On the front wall of a feed hopper a control box sits just above the sloping roof of the motor housing. Its cable has to reach the housing without crossing the roof's joint, where water runs. The way round is through the hopper, which is full of feed.

Heights count from the hopper's lower edge:

1. The cable leaves the box and passes the wall at 853 mm.
2. The roof's joint and its flashing cover the wall from 833 to 847 mm.
3. The cable must come back out below 825 mm.

The cable is 4 mm thick and must pull through without a kink. No feed or dust may get into the box or the housing. The wall is 1.5 mm stainless sheet. Feed slides past constantly and mustn't cause rust. 50 a year.

A closed passage through the feed is needed, so a U of tube welded into the wall does everything in one piece. A box folded from sheet would have long seams to seal and a ledge for feed to lie on.

I take 304 tube, 12 mm outside with a 1 mm wall, and bend it through half a turn. The 10 mm bore gives a 4 mm cable room to slide.

The bend's radius is 24 mm, twice the tube's diameter and six times the cable's. It puts the ends 48 mm apart, so the lower one comes out at 805 mm, clear of the roof's joint.

Straight legs of 24 mm carry the ends through to the wall's outer face, where they stop flush. They also give the bender something to grip. The bow reaches 52.5 mm into the hopper, and its round back sheds feed to both sides.

CAD program (CadQuery, mm):

```python
"""Link tube."""

import cadquery as cq

LINK_D, LINK_WALL, LINK_R, LINK_LEG = 12, 1, 24, 24  # a tube inside the hopper takes the cable from the controller round the roof's edge


def make_link_tube():
    """Its ends lie at z = 0, in the front wall's outer face; z runs into the hopper, and x runs down from the upper end, which is at 853 mm."""
    path = (
        cq.Workplane("XZ")
        .moveTo(0, 0)
        .lineTo(0, LINK_LEG)
        .threePointArc((LINK_R, LINK_LEG + LINK_R), (2 * LINK_R, LINK_LEG))
        .lineTo(2 * LINK_R, 0)
    )
    return (
        cq.Workplane("XY")
        .circle(LINK_D / 2)
        .circle(LINK_D / 2 - LINK_WALL)
        .sweep(path)
    )


result = make_link_tube()
```
